Close the end of a drive wheel gearbox for me, please. The gearbox steers with the wheel on a warehouse truck; 200 are needed a year.

The housing ends in a flat, machined ring, 184 mm outside and 142 mm inside, centred on the wheel's axis, which is level. It has six M8 threads, 16 mm deep, on a 164 mm circle, the first level with the axis. A rubber gasket, 0.8 mm thick when squeezed, lies between. Inside, a bolt head ends 4.5 mm short of the ring's face. The ring's face is 124 mm from the steering axis, and everything must swing within 175 mm of that axis. The box holds gear oil at no pressure, since it breathes. Our fitters must be able to drain it in place through an M10 plug. The lowest point is only 33 mm above the floor, so expect dirt and the odd knock.

There's no pressure to hold, so the cover only has to stay flat on its gasket and survive knocks. A plain disc does that: S235, 184 mm across and 10 mm thick, cut from plate, then drilled and tapped in a jig.

Its rim is flush with the housing, so nothing hangs lower than the ring already does. The gasket keeps its full land of 21 mm. The six 9 mm holes are 82 mm apart, and 10 mm of steel hardly bows between screws at that spacing.

The thickness also gives the M10 drain plug a thread as long as its diameter, with no welded boss. The plug sits 56 mm below the axis. Its hole ends 10 mm above the chamber's lowest point, so a little oil stays behind, but the plug keeps clear of the gasket. The inside is flat and leaves the bolt head 5.3 mm. The outer rim swings at √(134.8² + 92²) = 163 mm.

The part in FreeCAD (millimetres):

```python
"""Gearbox cover, lying on its gasket face at z = 0. On the truck, z is the wheel's axis, pointing out of the gearbox, and y is up."""

import math
import FreeCAD as App
import Part
from FreeCAD import Vector


def polar(radius, angle, centre=(0, 0)):
    return centre[0] + radius * math.cos(math.radians(angle)), centre[1] + radius * math.sin(math.radians(angle))


def circle_of(diameter, count, start=0):
    return [polar(diameter / 2, start + 360 * k / count) for k in range(count)]


CLEAR = {3: 3.4, 4: 4.5, 5: 5.5, 6: 6.6, 8: 9, 10: 11, 12: 13.5, 16: 17.5, 20: 22}
CASE_D = 184
CASE_COVER_T = 10
CASE_COVER_SCREWS = circle_of(164, 6)
OIL_PLUGS = [(0, -56)]


def holes(spots, diameter):
    """Cylinders to cut right through the cover."""
    return [Part.makeCylinder(diameter / 2, CASE_COVER_T + 2, Vector(x, y, -1)) for x, y in spots]


cover = Part.makeCylinder(CASE_D / 2, CASE_COVER_T)
cover = cover.cut(holes(CASE_COVER_SCREWS, CLEAR[8]) + holes(OIL_PLUGS, 10))

result = cover
Part.show(result)
```
